We need the upright wall of a pedestal that carries a 1.5-tonne palletising robot. Heights are from the floor, angles from the front.

It stands on a floor ring (top face at 20 mm, bore 800) and carries a top ring (underside at 538 mm, bore 760). Floor anchors sit on a 970 mm circle. The robot's nuts, 42 mm across corners, hang under the top ring on a 936 mm circle. Both must stay outside the wall, with room for a spanner.

Worst loads at an emergency stop are 30 kN m of overturning and 30 kN m of twist about the axis. A fitter must reach in from the side at 125 degrees, with a forearm and a tool, to a cable clamp and a drain plug above the top ring's bore. Dusty hall, 1,000 a year.

The wall has to land on both rings and stay inside the nuts, whose inner edge is at radius 447. A round tube of 860 outside does that with 17 mm to spare, and it takes twist far better than an open frame.

It is S235 plate, 8 mm thick, cut flat with its opening, rolled and seam-welded. It is 518 mm high, to fill the space between the rings.

The opening spans 40 degrees, about 300 mm of arc, and is 220 mm high, from 250 to 470. That passes an arm and a spanner and leaves a closed band of wall above and below. With the opening on the tension side, 30 kN m of overturning gives about 9 MPa. The twist is a shear flow of 26.3 N/mm in the wall, so the bands must pass 26.3 x 220 = 5.8 kN across the opening; the lower one, 230 mm deep, could do that alone at about 12 MPa. Even added up, that is 21 MPa against a yield of 235, so the stress at its corners stays low too.

Square edges on the opening could cut the fitter's arm, so they are rounded by 2 mm, inside and out, before the plate is rolled. The opening's corners have a radius of 20 mm, which lets the rounding cutter run right round.

The model, in FreeCAD:

```python
"""Pedestal shell."""

import math
import FreeCAD as App
import Part
from FreeCAD import Vector


def polar(radius, angle, z=0):
    return Vector(radius * math.cos(math.radians(angle)), radius * math.sin(math.radians(angle)), z)


PEDESTAL_H = 560
SHELL_D, SHELL_T, TOP_RING, FLOOR_RING = 860, 8, (1030, 760, 22), (1060, 800, 20)  # rings: outside, inside, thickness
HAND_HOLE = (105, 145, 250, 470)  # to the cable clamp and the drain plug: from and to in degrees, and in height
HOLE_CORNER, HOLE_EDGE = 20, 2  # radii: of the opening's corners, and of its edges, which a forearm passes


def ring(outside, inside, z0, z1):
    base = Vector(0, 0, z0)
    return Part.makeCylinder(outside / 2, z1 - z0, base).cut(Part.makeCylinder(inside / 2, z1 - z0, base))


first, last, low, high = HAND_HOLE
part = ring(SHELL_D, SHELL_D - 2 * SHELL_T, FLOOR_RING[2], PEDESTAL_H - TOP_RING[2])
corner = Vector(0, 0, low)
wedge = Part.makePolygon([corner, polar(SHELL_D, first, low), polar(SHELL_D, last, low), corner])
part = part.cut(Part.Face(wedge).extrude(Vector(0, 0, high - low)))
part = part.makeFillet(HOLE_CORNER, [e for e in part.Edges if e.Length < SHELL_T + 1])  # the short edges, through the plate
part = part.makeFillet(HOLE_EDGE, [e for e in part.Edges if SHELL_T + 1 < e.Length < SHELL_D / 2])  # the opening's rims, inside and out

result = part
Part.show(result)
```
